- Holds one motor at the end of a small quadcopter's arm, and is the craft's foot there. Fitted by hand, without tools.
- Datum: floor under the shaft, x outward, z up.
- Motor: can 7.0 mm across, lower rim at z 9.2; two leads leave its underside 1.8 mm off the axis.
- Arm: circuit board 3.0 mm wide, 1.6 mm thick ±10%, underside at z 13.6, tip at x −6. Edge notches at x −9, 0.6 mm radius, 0.3 mm deep. Inward of x −17 the edges flare at 27.5 mm radius.
- Leads: a twisted pair 1.2 mm across, carried under the arm.
- Their plug: flange 4.25 × 3.2 mm, centred on z 11.8, outer face at x −22.9; it pulls out 3.5 mm outward.
- Rotor: sweeps above z 26.
- Lamp: on the arm's top, inward of x −20; it must stay in sight.
- Loads: 0.16 N lift, 10 N down on the motor and so on its foot, 3 N sideways.
- 32,000 a year.

At 32,000 a year, a shape with cup, clip and feet in one suits injection moulding. PP is light and springs without cracking.

The motor rests on a ledge at z 9.2, round a 5.6 mm hole for the leads. Three ribs at 6.89 mm grip the can 0.11 mm tight, and the cup springs between them.

The channel is 3.3 mm wide. Its ledges and bridges lie alternately below and above the arm, so two mould halves form it without a slide. Crush ribs end 1.4 mm above the ledges and so still grip a board of 1.44 mm. Detents reach 0.25 mm into the notches. The stop for the arm's tip stands free of the walls, which can then spring.

Two hooks with 1.3 mm throats take the leads. Inward of x −19.4 the walls end at the board's underside, out of the plug's way.

Two fins, 1.1 mm thick and 45° either side of the arm's line, reach the floor.

The model, in CadQuery:

```python
"""Motor mount, built on the brief's datum. Places along the arm, u, count from the craft's centre: x = u - ROTOR_R."""

import math
import cadquery as cq

ROTOR_R = 92 / 2
HEIGHT = 29
BOARD_T = 1.6
BOARD_Z = 13.6
BOARD_TOP = BOARD_Z + BOARD_T
ARM_TIP = 80 / 2
ARM_W = 3
WAIST_R = 27.5  # the arc that joins two arms
WAIST_U = WAIST_R + ARM_W / 2  # where it meets the straight arm
NOTCH_U = 37
CORNER_R = 0.5
JACK_TO = 22.2
PLUG_IN = 3.1
PLUG_FLANGE = 0.9
PLUG_STROKE = PLUG_IN + 0.4
CAN_L = 16
CAN_NOSE = 0.3
SHAFT_OUT = 3.5
MOTOR_Z = HEIGHT - SHAFT_OUT - CAN_NOSE - CAN_L
WALL, PLAY, DRAFT, SHUT_OFF = 0.75, 0.05, 0.6, 3
SIDE_PLAY, HEAD_ROOM = 0.15, 0.25  # walls and bridges clear an arm 0.2 too wide and 10% too thick; only the ribs touch it
RIB_US, RIB_Y, RIB_W, RIB_L, RAMP = (26.8, 39.3), 1, 0.3, 0.6, 0.8  # two pairs of crush ribs hold the arm down on the ledges
RIB_GAP = 1.4  # from the ledges to their crests: they grip a board that is 10% too thin
CATCH, CATCH_H, DETENT_R = 0.25, 0.8, 0.65  # the detents reach so far into the notches
CATCH_LEAN = 8  # they lean back, so that they bear at their feet, where the walls spring furthest
GUIDE_U, GUIDE_R = 30.3, 0.5  # upright ribs on the walls take up the side play
STOP_W = 1.1  # the rib that stops the arm's tip stands free of the walls
SLOT_Y = ARM_W / 2 + SIDE_PLAY
SLOT_Z0, SLOT_Z1 = BOARD_Z, BOARD_TOP + HEAD_ROOM
PARTING_Z, CHANNEL_TOP = SLOT_Z0 - WALL, SLOT_Z1 + WALL
CUP_D, CUP_Z0, CUP_Z1, CUP_BORE, CUP_HOLE, LEAD_IN = 8.7, 8, 17.4, 7.05, 5.6, 0.2
GRIPS, GRIP_D, GRIP_W, GRIP_H = 3, 6.89, 0.8, 6.4  # these ribs grip the can, 0.11 tight; the cup springs between them
MOUTH_U, SCOOP_U, SCOOP_R = 22.3, 26, 1.9  # inner end, and the round scoop that shows the lamp
WINDOWS = ((28.7, 31.9, 1), (35.1, 38.4, -1))  # from u, to u, side of its wire hook
LEDGE_Y, HOOK_Z, HOOK_TIP_Y, HOOK_LIP = 1, 10.8, 0.3, 0.2  # 1.3 between lip and ledge passes the twisted pair
RELIEF_U = JACK_TO + PLUG_FLANGE + PLUG_STROKE  # up to here the walls end at the board's underside, clear of the plug's way
LEG_ANGLE, LEG_T, LEG_TOP = 45, 1.1, 16.7
NECK_BLEND, LEG_BLEND = 1.2, 0.4  # where channel and legs meet the cup
LEG_IN, LEG_FOOT, LEG_KNEE, LEG_SHOULDER, LEG_ROUND = 3.8, 6.6, 7.2, 7, 1.3


def slope(degrees):
    return math.tan(math.radians(degrees))


def waist(half):
    """Three points of the arc that widens the arm's outline: at the mount's mouth, midway, and at the straight arm."""
    mouth_x, straight_x, radius = MOUTH_U - ROTOR_R, WAIST_U - ROTOR_R, WAIST_U - half
    return [
        (x, WAIST_U - math.sqrt(radius**2 - (straight_x - x) ** 2))
        for x in (mouth_x, (mouth_x + straight_x) / 2, straight_x)
    ]


def channel_room(z, height):
    """The arm's outline, widened to SLOT_Y, from the mount's mouth to the cup's axis."""
    mouth, middle, straight = waist(SLOT_Y)
    return (
        cq.Workplane("XY", origin=(0, 0, z))
        .moveTo(*mouth)
        .threePointArc(middle, straight)
        .lineTo(0, SLOT_Y)
        .lineTo(0, -SLOT_Y)
        .lineTo(straight[0], -straight[1])
        .threePointArc((middle[0], -middle[1]), (mouth[0], -mouth[1]))
        .close()
        .extrude(height)
    )


def mount_outline(z):
    """The channel's outer walls and the cup's round at height z, blended at the neck."""
    lean = (z - PARTING_Z) * slope(DRAFT)
    half, radius = SLOT_Y + WALL - lean, CUP_D / 2 - PLAY - lean
    mouth, middle, straight = waist(half)
    blend_y = half + NECK_BLEND
    blend_x = -math.sqrt((radius + NECK_BLEND) ** 2 - blend_y**2)
    ratio = radius / (radius + NECK_BLEND)
    neck_x, neck_y = ratio * blend_x, ratio * blend_y
    return (
        cq.Workplane("XY", origin=(0, 0, z))
        .moveTo(*mouth)
        .threePointArc(middle, straight)
        .lineTo(blend_x, half)
        .tangentArcPoint((neck_x, neck_y), relative=False)
        .threePointArc((radius, 0), (neck_x, -neck_y))
        .tangentArcPoint((blend_x, -half), relative=False)
        .lineTo(straight[0], -straight[1])
        .threePointArc((middle[0], -middle[1]), (mouth[0], -mouth[1]))
        .close()
        .val()
    )


def window_prism(u0, u1, half, z0, draft=0):
    """A window of the channel from z0 up; its ends lean, for the mould's halves shut on each other there."""
    x0, x1, inset = u0 - ROTOR_R, u1 - ROTOR_R, (CHANNEL_TOP - z0) * slope(SHUT_OFF)
    return (
        cq.Workplane("XY", origin=((x0 + x1) / 2, 0, z0))
        .rect(x1 - x0 - 2 * inset, 2 * (half + (z0 - SLOT_Z0) * slope(draft)))
        .workplane(offset=CHANNEL_TOP - z0)
        .rect(x1 - x0, 2 * (half + (CHANNEL_TOP - SLOT_Z0) * slope(draft)))
        .loft(ruled=True)
    )


def scoop_cut():
    return (
        cq.Workplane("XY", origin=(SCOOP_U - SCOOP_R - ROTOR_R, 0, SLOT_Z1))
        .circle(SCOOP_R)
        .extrude(WALL)
        .moveTo(-SCOOP_R, 0)
        .rect(2 * SCOOP_R, 4 * SCOOP_R)
        .extrude(WALL)
        .intersect(channel_room(SLOT_Z1, WALL))
    )


def slot_cut():
    """The room under the bridges: it runs on to the cup, on both sides of the arm's stop"""
    height = SLOT_Z1 - PARTING_Z
    stop = (
        cq.Workplane("XY", origin=(ARM_TIP - ROTOR_R + CUP_D / 2, 0, PARTING_Z))
        .rect(CUP_D, STOP_W)
        .extrude(height)
    )
    cup_round = cq.Workplane("XY", origin=(0, 0, PARTING_Z)).circle(CUP_D / 2 + PLAY).extrude(height)
    return channel_room(PARTING_Z, height).cut(stop).cut(cup_round)


def plug_relief(from_u):
    """What is kept free under the channel's inner end, seen from the side."""
    x0, x1 = from_u - ROTOR_R, RELIEF_U - ROTOR_R
    return (
        cq.Workplane("XZ")
        .polyline([(x0, PARTING_Z), (x1 + 2 * WALL, PARTING_Z), (x1, SLOT_Z0), (x0, SLOT_Z0)])
        .close()
        .extrude(CUP_D, both=True)
    )


def wire_hook(u0, u1, side):
    """Two ledges that carry the arm; one runs on down into a hook for the motor's leads."""
    root, out, toe = SLOT_Y + WALL / 2, SLOT_Y + WALL, HOOK_Z + WALL
    section = [(side * y, z) for y, z in (
        (root, SLOT_Z0), (LEDGE_Y, SLOT_Z0), (LEDGE_Y, toe), (LEDGE_Y / 2, toe), (0, toe + HOOK_LIP),
        (-HOOK_TIP_Y, toe + HOOK_LIP), (-HOOK_TIP_Y, HOOK_Z), (LEDGE_Y + WALL, HOOK_Z), (out, PARTING_Z), (root, PARTING_Z))]
    heel = cq.selectors.NearestToPointSelector((-ROTOR_R / 2, side * (LEDGE_Y + WALL), HOOK_Z))
    ledge = (
        cq.Workplane("YZ")
        .moveTo(-side * (LEDGE_Y + root) / 2, PARTING_Z + WALL / 2)
        .rect(root - LEDGE_Y, WALL)
        .extrude(-ROTOR_R)
    )
    # lead-in for the arm's tip
    x0 = u0 - ROTOR_R
    lead_in = (
        cq.Workplane("XZ")
        .polyline([(x0, SLOT_Z0 - HEAD_ROOM), (x0 + RAMP, SLOT_Z0), (x0, SLOT_Z0)])
        .close()
        .extrude(SLOT_Y, both=True)
    )
    return (
        cq.Workplane("YZ")
        .polyline(section)
        .close()
        .extrude(-ROTOR_R)
        .edges(heel)
        .fillet(WALL)
        .union(ledge)
        .intersect(window_prism(u0, u1, CUP_D, HOOK_Z - 1))
        .cut(lead_in)
    )


def fin_leg():
    lean_down, lean_up = PARTING_Z * slope(DRAFT), (LEG_TOP - PARTING_Z) * slope(DRAFT)
    flank = [(LEG_T / 2 - lean_down, 0), (LEG_T / 2, PARTING_Z), (LEG_T / 2 - lean_up, LEG_TOP)]
    front = (
        cq.Workplane("YZ")
        .polyline(flank + [(-y, z) for y, z in reversed(flank)])
        .close()
        .extrude(2 * LEG_KNEE)
    )
    return (
        cq.Workplane("XZ")
        .polyline([(LEG_IN + lean_down, 0), (LEG_FOOT, 0), (LEG_KNEE, PARTING_Z),
                   (LEG_SHOULDER, LEG_TOP), (LEG_IN, LEG_TOP), (LEG_IN, PARTING_Z)])
        .close()
        .extrude(LEG_T, both=True)
        .faces(">Z").edges(">X").fillet(LEG_ROUND)
        .faces("<Z").edges("|Y").fillet(CORNER_R)
        .intersect(front)
    )


def cup_bore():
    seat_r, mouth_z = CUP_BORE / 2, CUP_Z1 - 2 * LEAD_IN
    mouth_r = seat_r + (mouth_z - MOTOR_Z) * slope(DRAFT)
    return (
        cq.Workplane("XZ")
        .polyline([(0, MOTOR_Z), (seat_r, MOTOR_Z), (mouth_r, mouth_z), (mouth_r + LEAD_IN, CUP_Z1), (0, CUP_Z1)])
        .close()
        .revolve(360, (0, 0, 0), (0, 1, 0))
    )


def cup_rib():
    """A rib in the cup: its face is hollow to suit the can, and runs out in a lead-in."""
    face_r, back_r, top = GRIP_D / 2, CUP_BORE / 2 + LEAD_IN, MOTOR_Z + GRIP_H
    return (
        cq.Workplane("XZ")
        .polyline([(face_r, MOTOR_Z), (back_r, MOTOR_Z), (back_r, top + 1.5 * RAMP), (face_r, top)])
        .close()
        .revolve(360, (0, 0, 0), (0, 1, 0))
        .intersect(cq.Workplane("XY").box(CUP_D, GRIP_W, CUP_Z1, centered=(False, True, False)))
    )


cup_r = CUP_D / 2
rib, leg = cup_rib(), fin_leg()

# channel round the arm: open below, bridged above, with a stop for the arm's tip
channel = cq.Solid.makeLoft([mount_outline(PARTING_Z), mount_outline(CHANNEL_TOP)], True)
mount = (
    cq.Workplane(obj=channel)
    .faces(">Z")
    .edges()
    .filter(lambda e: abs(e.Center().y) > SLOT_Y)
    .fillet(LEAD_IN)
    .cut(slot_cut())
    .cut(plug_relief(MOUTH_U))
    .cut(scoop_cut())
)
for u0, u1, _ in WINDOWS:
    mount = mount.cut(window_prism(u0, u1, SLOT_Y, SLOT_Z0, DRAFT))
for window in WINDOWS:
    mount = mount.union(wire_hook(*window))

crest = SLOT_Z0 + RIB_GAP
for u in RIB_US:
    for y in (-RIB_Y, RIB_Y):
        mount = mount.union(
            cq.Workplane("XZ", origin=(u - ROTOR_R, y, 0))
            .polyline([(-RAMP, SLOT_Z1), (0, crest), (RIB_L, crest), (RIB_L, SLOT_Z1)])
            .close()
            .extrude(RIB_W / 2, both=True)
        )

within_walls = cq.Workplane("XY", origin=(0, 0, SLOT_Z0)).rect(2 * ROTOR_R, 2 * SLOT_Y + WALL).extrude(BOARD_T)
guide_y = ARM_W / 2 + GUIDE_R
guides = (
    cq.Workplane("XY", origin=(0, 0, SLOT_Z0))
    .pushPoints([(GUIDE_U - ROTOR_R, -guide_y), (GUIDE_U - ROTOR_R, guide_y)])
    .circle(GUIDE_R)
    .extrude(BOARD_T)
    .intersect(within_walls)
)
# two round detents click into the arm's notches, and let go to a pull of the fingers
detent_y = ARM_W / 2 + DETENT_R - CATCH
detents = (
    cq.Workplane("XY", origin=(0, 0, SLOT_Z0))
    .pushPoints([(NOTCH_U - ROTOR_R, -detent_y), (NOTCH_U - ROTOR_R, detent_y)])
    .circle(DETENT_R)
    .extrude(CATCH_H, taper=CATCH_LEAN)
    .intersect(within_walls)
)
mount = mount.union(guides).union(detents)

# cup: the can is pressed down to a ledge, and its leads leave through the floor
cup = (
    cq.Workplane("XZ")
    .polyline([(CUP_HOLE / 2, CUP_Z0), (cup_r - (PARTING_Z - CUP_Z0) * slope(DRAFT), CUP_Z0), (cup_r, PARTING_Z),
               (cup_r - (CUP_Z1 - PARTING_Z) * slope(DRAFT), CUP_Z1), (CUP_HOLE / 2, CUP_Z1)])
    .close()
    .revolve(360, (0, 0, 0), (0, 1, 0))
    .faces("<Z")
    .edges()
    .fillet(CORNER_R)
)
mount = mount.union(cup).cut(cup_bore())
for i in range(GRIPS):
    mount = mount.union(rib.rotate((0, 0, 0), (0, 0, 1), i * 360 / GRIPS))
for angle in (-LEG_ANGLE, LEG_ANGLE):
    mount = mount.union(leg.rotate((0, 0, 0), (0, 0, 1), angle))


def on_cup(edge):
    return all(abs(math.hypot(p.x, p.y) - cup_r) < 0.1 for p in (edge.startPoint(), edge.endPoint()))


mount = (
    mount.edges()
    .filter(lambda e: e.geomType() == "BSPLINE" and e.Center().x > 0 and on_cup(e))
    .fillet(LEG_BLEND)
)

result = mount
```
